Carries a waterjet's second vertical axis to one side of its carriage.

- Datum: the lowest screw of the spacer behind; x to the right as seen from behind, z up.
- Spacer: M8 screws run back through it into the carriage at (0, 0), (0, 107), (0, 215) and (-90, 215).
- Axis column in front: four M8 screws at x = -210, z = 175, 245, 315 and 385. They reach 15 mm past the column's back.
- A sheet cover closes over the upper part, its inner sides at x = -268 and -47, with M5 side screws at z = 370 and 500.
- Behind, under the cover: a circuit board at (-145, 470), on M3 posts 90 x 60 mm apart. In front, outside the cover: two air valves at (-102, 370) and (-70, 370), each on two M4 screws 30 mm apart.
- Load: an axis of about 45 kg, plus 500 N up or down.
- Splash; 40 a year.

The column hangs about 190 mm to the left of the middle of the spacer's screws. Its 450 N therefore twists the joint with about 84 N m; the busiest M8 carries some 0.3 kN, and roughly double with the 500 N added. That is small, so one flat plate does the job without ribs.

It is 20 mm aluminium 6061. The column's screws get 15 mm of thread, nearly two diameters, and the edges are thick enough to tap M5 for the cover, so no brackets are needed.

The outline joins two areas: a lower right foot over the spacer's screws and an upper left field behind the column. It ends 28 mm below the lowest column screw, as there is nothing to hold further down. The upper field fills the cover's width, so board and valves mount straight onto it.

The plate is laser-cut, then drilled and tapped in a jig. It stays bare, as 6061 bears splash.

CAD program (build123d, mm):

```python
"""Offset plate. The brief's datum lies at x = 55, z = 1605; y runs forward from the plate's back."""

from build123d import *

PITCH = {3: 0.5, 4: 0.7, 5: 0.8, 6: 1, 8: 1.25, 10: 1.5, 12: 1.75, 16: 2, 20: 2.5}
CLEAR = {3: 3.4, 4: 4.5, 5: 5.5, 6: 6.6, 8: 9, 10: 11, 12: 13.5, 16: 17.5}
PLATE_T = 25
PLATE_OFF = 20
BEAM_Y = (120, 370)
RACK_BAR = (15, 30)
X_RACK_Y = BEAM_Y[1] + RACK_BAR[1]
PANEL_T = 2
CAR_Z = (1580, 1860)
CAR_Y = (X_RACK_Y + PLATE_OFF, X_RACK_Y + PLATE_OFF + PLATE_T)
SPACER, MOUNT_SCREWS = (100, 40, 270), (130, 200, 270, 340)
WEDGE, OFFSET_SCREWS = ((42, 70), 1780), [(55, 1605), (55, 1712), (55, 1820), (-35, 1820)]  # the second unit's spacer: its foot, and the top of its slant
Z2_UNIT = (-155, CAR_Y[1] + SPACER[1] + 20, 1650)
OFFSET_T = 20
BLUE_X = (-215, 10)
BLUE_Z = (1940, 2142)
BLUE_SCREWS = (1975, 2105)
BOARD_SCREWS = [(x, y) for x in (-45, 45) for y in (-30, 30)]
SERVICES = {"X": ((-100, 2170), (117, 2100), (149, 2100)), "X2": ((-90, 2075), (-47, 1975), (-15, 1975))}  # board, air valves for water and for garnet
EAST = (1, 0, 0)
WEST = (-1, 0, 0)
AHEAD = (0, 1, 0)
UP = (0, 0, 1)
ADD = Mode.ADD
CUT = Mode.SUBTRACT


def at(point, z=UP, x=None):
    return Location(Plane(origin=point, x_dir=x, z_dir=z))


def outline(points):
    """A sketch through corners (a, b), or (a, b, radius) where they are rounded."""
    with BuildSketch() as sketch:
        Polygon(*[p[:2] for p in points], align=None)
        for radius in {p[2] for p in points if len(p) > 2}:
            corners = [Vector(p[:2]) for p in points if p[2:] == (radius,)]
            fillet([v for v in sketch.vertices() if any((Vector(v) - c).length < 1e-4 for c in corners)], radius)
    return sketch.sketch


def prism(sketch, axis, span, mode=ADD):
    """Extrudes a sketch over a span of x (sketched in y, z), y (in x, z) or z (in x, y)."""
    plane = {"x": Plane.YZ.offset(min(span)), "y": Plane.XZ.offset(-max(span)), "z": Plane.XY.offset(min(span))}[axis]
    extrude(plane * sketch, amount=max(span) - min(span), dir=plane.z_dir, mode=mode)


def rod(points, along, d, length, mode=ADD):
    with Locations(*[at(p, along) for p in points]):
        Cylinder(d / 2, length, align=(Align.CENTER, Align.CENTER, Align.MIN), mode=mode)


def hole(points, along, d, depth):
    rod(points, along, d, depth, CUT)


def tapped(points, along, m, depth, pitch=None):
    """A blind tapped hole, drilled three pitches deeper than its thread."""
    pitch = pitch or PITCH[m]
    hole(points, along, m, depth)
    hole(points, along, m - pitch, depth + 3 * pitch)


def service_holes(unit, y, t):
    """Threads for the board's standoffs and the two air valves."""
    board, *valves = SERVICES[unit]
    hole([(board[0] + x, y, board[1] + z) for x, z in BOARD_SCREWS], AHEAD, 3, t)
    hole([(x, y, z + b) for x, z in valves for b in (-15, 15)], AHEAD, 4, t)


left, right = BLUE_X[0] + PANEL_T, BLUE_X[1] - PANEL_T
with BuildPart() as piece:
    prism(outline([(-SPACER[0] / 2, CAR_Z[0] + 5, 5), (WEDGE[0][1], CAR_Z[0] + 5, 5), (WEDGE[0][1], 1880, 5), (right, BLUE_Z[0] - 10), (right, BLUE_Z[1] - 2 * PANEL_T - 1), (left, BLUE_Z[1] - 2 * PANEL_T - 1), (left, 1752, 5), (-SPACER[0] / 2, 1752, 10)]), "y", (0, OFFSET_T))
    hole([(x, 0, z) for x, z in OFFSET_SCREWS], AHEAD, CLEAR[8], OFFSET_T)
    hole([(Z2_UNIT[0], 0, Z2_UNIT[2] + z) for z in MOUNT_SCREWS], AHEAD, 8, OFFSET_T)
    service_holes("X2", 0, OFFSET_T)
    for x, way in ((left, EAST), (right, WEST)):
        tapped([(x, OFFSET_T / 2, z) for z in BLUE_SCREWS], way, 5, 12)

result = piece.part
```
